- On a powered arm that swings about a shaft, this tab meets rubber-like bumpers and so ends the arm's range, in both directions.
- Datum: the shaft's axis, and the arm's inner face, which is square to it. Depths are measured from that face toward the drive.
- The arm offers a flat 34 mm wide, from 152 to 182 mm radius, on a 3 mm wall of nickel-plated chromium-molybdenum steel.
- Bumpers: 20 mm diameter, centred at 160 mm radius and 29 mm depth; they meet the tab's sides.
- Keep clear of a disc of 135 mm radius, and of rings that begin at 52 mm depth.
- Load: the drive's peak of 693 N·m, or 4.3 kN at the bumper.
- 150 a year.

The tab is a short cantilever, loaded sideways 29 mm from its root: 4.3 kN × 29 mm = 125 N·m. A section of 22 mm along the arm by 20 mm across it has a modulus of 22 × 20² / 6 = 1,467 mm³ and bears 85 MPa, which leaves a reserve for a hard impact.

It is of 42CrMo4, a chromium-molybdenum steel like the arm's, so the two can be welded by one procedure and plated together. At 20 mm it leaves 7 mm of the arm's flat on each side for the weld.

The tab is 45 mm long. That reaches 6 mm past the bumper's far edge and stops 7 mm short of the rings. It lies from 152 to 174 mm radius, 17 mm outside the disc. The end is milled to a full 11 mm radius, so it has no projecting corners. That radius doesn't reach the edges round the two sides that meet the bumpers, and they lead as the arm swings: left square, they could cut a hand or a bumper. All of them but those at the weld are rounded to 1 mm, which takes less than 1% off the section's modulus.

CAD program (build123d, mm):

```python
"""Striker. Its y runs along the shaft, away from the drive, and the arm's inner face is at y = 269. Its x runs outward along the arm, from 0 at 163 mm radius."""

from build123d import *

HUB_X = (245, 272)
SLEEVE = (38, 38, 2.8, 4)
CUFF = (44, 44, 3, 5)
ARM_X = HUB_X[1] + SLEEVE[0] / 2
STRIKER = (22, 20)
STRIKER_X = 224
EDGE_R = 1  # round the sides that meet the bumpers: square edges could cut a hand or a bumper
UP = (0, 0, 1)


def outline(points, r=0):
    """A face through corner points; a third number, or r, rounds the corner."""
    with BuildSketch() as shape:
        corners = [p[:2] for p in points]
        turning = sum(a[0] * b[1] - a[1] * b[0] for a, b in zip(corners, corners[1:] + corners[:1]))
        Polygon(*(corners if turning > 0 else corners[::-1]), align=None)
        for p in points:
            if radius := (p[2] if len(p) > 2 else r):
                fillet(shape.vertices().sort_by_distance((*p[:2], 0))[0], radius)
    return shape.sketch


def corners(x0, x1, y0, y1):
    return [(x0, y0), (x1, y0), (x1, y1), (x0, y1)]


with BuildPart() as tab:
    half = STRIKER[0] / 2
    with BuildSketch():
        add(outline(corners(-half, half, STRIKER_X + half, ARM_X - CUFF[0] / 2)))
        with Locations((0, STRIKER_X + half)):
            Circle(half)
    extrude(amount=STRIKER[1], dir=UP)
    # The edges at the weld stay square
    fillet([e for f in tab.faces().filter_by(Axis.Z) for e in f.edges() if e.center().Y < ARM_X - CUFF[0] / 2 - 1], EDGE_R)

result = tab.part
```
